Design the plate that hangs a guitar pickup in its cavity, clamps its magnets and earths it. Datum: the guitar's top, at the pickup's centre.

- The cavity is 87 x 36 mm with 6.35 mm corner radii.
- Two 2.8 mm wood screws, 96.8 mm apart, hold the plate to the top. The cover's ears lie over it there, with pockets 0.8 mm deep and 16 mm wide that end 53.5 mm from the centre.
- The magnet pack, 57 x 30.4 mm with 0.3 mm chamfers along its long edges, rests on the plate with its back 3.2 mm below the top. The plate must not divert its flux, and should keep the magnets from sliding sideways.
- Six M3 x 0.5 steel screws at 10 mm pitch on the long centre line pass through and must be earthed by it. They are too soft to cut threads in metal.
- A 3 mm clamping screw passes 20 mm off centre, and two 1 mm leads come out beyond 30 mm.

A screwdriver pushes 50 N down on any M3 screw. Sweat gets in. Yearly need: 10,000.

Steel would short the magnets, so the plate is 0.8 mm nickel silver, which is non-magnetic and needs no coating. A progressive die pierces, taps and bends it.

The base is 84.4 x 33 mm with R2.5 corners, which clear the cavity's. At each end a 14.6 mm wide leg rises and bends out into a tab. The step is 4.8 mm: 3.2 mm for the magnets and a sheet thickness at each end. The tabs fill the ears' pockets flush, and open 4.6 mm slots straddle the wood screws.

Lips 3.5 mm high along both long sides fence the magnets with 0.5 mm to spare. They also stiffen the sheet: 50 N near the middle gives about 1,070 N·mm over 5.3 mm³, or 200 MPa, where half-hard strip yields near 400.

The six M3 holes are tapped, 1.6 turns each, for earth. Clearance holes of 3.3 mm sit at 20 mm on both sides, with a spare pair at 10 mm, and a 4 mm hole at 35 mm passes the leads.

CAD program (FreeCAD, mm):

```python
"""Baseplate, the way up it hangs: Z = 0 is its underside, 4 mm below the guitar's top, and +Z points to the strings."""

import math

import FreeCAD as App
import Part
from FreeCAD import Vector

MOUNT_SPAN = 96.8
POLES, PITCH = 6, 10  # 50 mm string spacing
SCREW_X, SPARE_X = 2 * PITCH, PITCH  # assembly holes; soapbar mounting holes
PLATE_L, PLATE_W, PLATE_R, BEND_R = 84.4, 33, 2.5, 0.8
PLATE_T, PLATE_H, LIP_H = 0.8, 4.8, 3.5
LIP_L = PLATE_L - 2 * PLATE_R
TABS_L, TAB_W, TAB_R, SLOT_W, SLOT_R = 104, 14.6, 2.5, 4.6, 0.5
CLEAR_D, LEAD_X, LEAD_HOLE_D = 3.3, 35, 4
POLE_D = 3
POLE_XS = [(i - (POLES - 1) / 2) * PITCH for i in range(POLES)]
POLE_AT = [(x, 0) for x in POLE_XS]
SCREW_AT = [(-SCREW_X, 0), (SCREW_X, 0)]
SPARE_AT = [(-SPARE_X, 0), (SPARE_X, 0)]


def upright(shape):
    """The edges parallel to Z."""
    return [e for e in shape.Edges if abs(e.tangentAt(e.FirstParameter).z) > 0.999]


def block(length, width, x, y):
    """A block as thick as the plate, centred on (x, y)."""
    return Part.makeBox(length, width, PLATE_T, Vector(x - length / 2, y - width / 2, 0))


def bent(corners, run):
    """Extrude a square-cornered outline of (point, radius) pairs, rounding each corner to its radius."""
    edges = []
    for i, (p, r) in enumerate(corners):
        after, after_r = corners[(i + 1) % len(corners)]
        a = (corners[i - 1][0] - p).normalize()
        b = (after - p).normalize()
        if r:
            middle = p + (a + b) * (r * (1 - math.sqrt(0.5)))
            edges.append(Part.Arc(p + a * r, middle, p + b * r).toShape())
        edges.append(Part.LineSegment(p + b * r, after - b * after_r).toShape())
    return Part.Face(Part.Wire(edges)).extrude(run)


def holes(points, d):
    return [Part.makeCylinder(d / 2, PLATE_T, Vector(px, py, 0)) for px, py in points]


bend = BEND_R + PLATE_T
plate = block(PLATE_L, PLATE_W, 0, 0)
plate = plate.makeFillet(PLATE_R, upright(plate))
for side in (-1, 1):
    plate = plate.cut(block(LIP_L, 2 * bend, 0, side * PLATE_W / 2))
    plate = plate.cut(block(2 * bend, TAB_W, side * PLATE_L / 2, 0))

# lips, lanced at their ends
y = PLATE_W / 2
lip = bent(
    [
        (Vector(-LIP_L / 2, y - bend - PLATE_T, 0), 0),
        (Vector(-LIP_L / 2, y, 0), bend),
        (Vector(-LIP_L / 2, y, LIP_H), 0),
        (Vector(-LIP_L / 2, y - PLATE_T, LIP_H), 0),
        (Vector(-LIP_L / 2, y - PLATE_T, PLATE_T), BEND_R),
        (Vector(-LIP_L / 2, y - bend - PLATE_T, PLATE_T), 0),
    ],
    Vector(LIP_L, 0, 0),
)

# legs, each bent out again into its tab
x = PLATE_L / 2
leg = bent(
    [
        (Vector(x - bend - PLATE_T, -TAB_W / 2, 0), 0),
        (Vector(x, -TAB_W / 2, 0), bend),
        (Vector(x, -TAB_W / 2, PLATE_H - PLATE_T), BEND_R),
        (Vector(x + bend, -TAB_W / 2, PLATE_H - PLATE_T), 0),
        (Vector(x + bend, -TAB_W / 2, PLATE_H), 0),
        (Vector(x - PLATE_T, -TAB_W / 2, PLATE_H), bend),
        (Vector(x - PLATE_T, -TAB_W / 2, PLATE_T), BEND_R),
        (Vector(x - bend - PLATE_T, -TAB_W / 2, PLATE_T), 0),
    ],
    Vector(0, TAB_W, 0),
)

tab_z = PLATE_H - PLATE_T
tab = Part.makeBox(
    TABS_L / 2 - x - BEND_R, TAB_W, PLATE_T, Vector(x + BEND_R, -TAB_W / 2, tab_z)
)
tab = tab.makeFillet(
    TAB_R, [e for e in upright(tab) if e.CenterOfMass.x > TABS_L / 2 - TAB_R]
)
slot = Part.makeCylinder(SLOT_W / 2, PLATE_T, Vector(MOUNT_SPAN / 2, 0, tab_z)).fuse(
    Part.makeBox(
        TABS_L - MOUNT_SPAN, SLOT_W, PLATE_T, Vector(MOUNT_SPAN / 2, -SLOT_W / 2, tab_z)
    )
)
tab = tab.cut(slot)
tab = tab.makeFillet(
    SLOT_R,
    [
        e
        for e in upright(tab)
        if e.CenterOfMass.x > TABS_L / 2 - SLOT_R and abs(e.CenterOfMass.y) < SLOT_W
    ],
)

origin = Vector(0, 0, 0)
plate = plate.multiFuse(
    [
        lip,
        lip.mirror(origin, Vector(0, 1, 0)),
        leg,
        leg.mirror(origin, Vector(1, 0, 0)),
        tab,
        tab.mirror(origin, Vector(1, 0, 0)),
    ]
).removeSplitter()

result = plate.cut(
    # tapped M3: the thread earths each pole screw
    holes(POLE_AT, POLE_D)
    + holes(SCREW_AT + SPARE_AT, CLEAR_D)
    + holes([(LEAD_X, 0)], LEAD_HOLE_D)
)
Part.show(result)
```
